The root of a drone's folding arm, between hinge and tube. Datum: the pivot, with x along the open arm, which rises 4°. The arm's axis lies 4 mm above the pivot.
- Hinge: a fork 19 mm wide inside. Two bronze bushes, 7 mm outside, have 12 mm flanges faced to 0.8 mm, and 0.05 mm of play remains until the pivot screw's nut draws the fork onto them. The arm folds down 90°.
- Stop: the fork's tips end at x 14. The fork's floor ends at x -6, where the belly of the folded arm comes to rest.
- Lock: a collar with an M27 x 1.5 thread, engaged between x 15 and 27.
- Catch: a level 4.94 mm bar, 16.5 mm inboard of the pivot and 10 above it, measured level and plumb; along the open arm that is x -15.8 and 11.1 above. It slides 6 mm inward on a spring, must be pushed back as the arm opens, and then snaps over this part.
- Tube: 25 x 23 mm, starting at x 27, with a 3 mm cross dowel 7 mm from its end.
- Three 3 mm motor leads bend through the hinge.
- Proof load: 50 N upward at x 328.
- Quantity: 1,800 a year.

Thread, shoulder and tube seat share one axis, so the part is turned from bar and the tongue is milled afterwards. I use 7075-T6, because a slim hollow part carries the whole arm.

The spigot is 22.8 mm across and 28 long, which leaves a 0.1 mm bond line in the tube. Its bore is 20 mm. At its root, 50 N × 301 mm gives about 32 MPa. The dowel is pressed through it to back up the bond.

The face at x 14, behind the thread, meets the fork's tips. The tongue is 17.35 mm wide: 19 less two flanges and the play. Its tail is a cam that pushes the catch back, followed by a ledge that lies level when the arm is open, just under the bar.

A channel 10 mm wide splits the tongue's top, so three leads lie side by side. They bend over a boss of 7 mm radius round the pivot, then pass a 10 x 8 mm rounded opening into the bore.

The part in build123d (millimetres):

```python
"""Arm socket."""

from math import cos, radians, sin
from build123d import *

RISE = 4  # the arms' slope toward their tips
AXIS_UP = 4  # the arm's axis above its pivot
DOWEL_D = 3
FORK_IN = 19  # between the cheeks
STOP_X = 14
HINGE_PLAY = 0.05  # between the flanges and the cheeks, before the nut is drawn up
BUSH_OD = 7
FACED_T = 0.8  # a flange after facing
CATCH_X = -16.5
CATCH_Z = 10
CATCH_SLOT = 5
LEDGE_PLAY = 0.1
TUBE_D = 25
SPIGOT_D, SPIGOT_L, SPIGOT_BORE, SPIGOT_EDGE = 22.8, 28, 20, 0.6  # 0.1 of bond line
CROSS_PIN_IN = 7  # from the tube's end
THREAD_D = 27
THREAD_END = 27
THREAD_EDGE = 1
TAIL_X, SOCKET_FLOOR_X, BELLY = -19, 17, 6
WIRE_W, WIRE_R, HUMP_R = 10, 4, 7  # the motor leads' channel, its corners, and the boss round the pivot that they bend over
TONGUE_W = FORK_IN - 2 * FACED_T - HINGE_PLAY


def turned(x, y, angle):
    """The point (x, y) turned about the origin."""
    a = radians(angle)
    return (x * cos(a) - y * sin(a), x * sin(a) + y * cos(a))


def outline(corners):
    """A face through corners (x, y) or (x, y, radius), counterclockwise."""
    with BuildSketch() as face:
        Polygon(*[c[:2] for c in corners], align=None)
        for x, y, *radius in corners:
            if any(radius):
                fillet(face.vertices().sort_by_distance((x, y, 0))[0], radius[0])
    return face.sketch


def tongue_side():
    """The socket's tongue from the side: a belly, a cam that pushes the catch back, and the level ledge that it snaps over."""
    ledge = CATCH_Z - CATCH_SLOT / 2 - LEDGE_PLAY
    tip, throat = turned(TAIL_X, ledge, -RISE), turned(CATCH_X + 2, ledge, -RISE)
    top = AXIS_UP + TUBE_D / 2 + 1
    return outline([(STOP_X, -BELLY), (STOP_X, top), (-2, top), (*throat, 4.5), (*tip, 0.8), (TAIL_X + 2, -0.5, 6), (-2.5, -BELLY, 6)])


def wire_way():
    """The room for the motor leads: between the ears of the tongue, over the pivot's boss and through the socket's floor."""
    side = outline([(STOP_X, HUMP_R), (STOP_X, TUBE_D), (-TUBE_D, TUBE_D), (-TUBE_D, -TUBE_D), (-HUMP_R, -TUBE_D), (-HUMP_R, HUMP_R, HUMP_R)])
    with BuildPart() as room:
        with BuildSketch(Plane.XZ):
            add(side)
        extrude(amount=WIRE_W / 2, both=True)
        fillet(room.faces().filter_by(Axis.Y).edges().filter_by(lambda e: e.center().X >= -HUMP_R - 0.01 and -TUBE_D < e.center().Z <= HUMP_R + 0.01), WIRE_R)
        with BuildSketch(Plane.YZ.offset(STOP_X)):
            with Locations((0, HUMP_R + WIRE_R)):
                SlotOverall(WIRE_W, 2 * WIRE_R)
        extrude(amount=SOCKET_FLOOR_X - STOP_X + 0.5)
    return room.part


side, leads = tongue_side(), wire_way()
end, r = THREAD_END + SPIGOT_L, THREAD_D / 2
section = outline([
    (TAIL_X, 0), (SOCKET_FLOOR_X, 0), (SOCKET_FLOOR_X, SPIGOT_BORE / 2), (end, SPIGOT_BORE / 2),
    (end, SPIGOT_D / 2 - SPIGOT_EDGE), (end - SPIGOT_EDGE, SPIGOT_D / 2), (THREAD_END, SPIGOT_D / 2), (THREAD_END, r - THREAD_EDGE),
    (THREAD_END - THREAD_EDGE, r), (STOP_X, r), (STOP_X, TUBE_D / 2), (TAIL_X, TUBE_D / 2)])
with BuildPart() as socket:
    with BuildSketch(Plane.XZ):
        with Locations((0, AXIS_UP)):
            add(section)
    revolve(axis=Axis((0, 0, AXIS_UP), (1, 0, 0)))
    with BuildSketch(Plane.XZ):
        with Locations((STOP_X, 0)):
            Rectangle(2 * TUBE_D, 2 * TUBE_D, align=(Align.MAX, Align.CENTER))
        add(side, mode=Mode.SUBTRACT)
    extrude(amount=TUBE_D, both=True, mode=Mode.SUBTRACT)
    with BuildSketch(Plane.YZ.offset(STOP_X)):  # flats for the bushes' flanges
        Rectangle(2 * TUBE_D, 2 * TUBE_D)
        Rectangle(TONGUE_W, 2 * TUBE_D, mode=Mode.SUBTRACT)
    extrude(amount=-2 * TUBE_D, mode=Mode.SUBTRACT)
    add(leads, mode=Mode.SUBTRACT)
    with BuildSketch(Plane.XZ):
        Circle(BUSH_OD / 2)
        with Locations((THREAD_END + CROSS_PIN_IN, AXIS_UP)):
            Circle(DOWEL_D / 2)
    extrude(amount=TUBE_D, both=True, mode=Mode.SUBTRACT)

result = socket.part
```
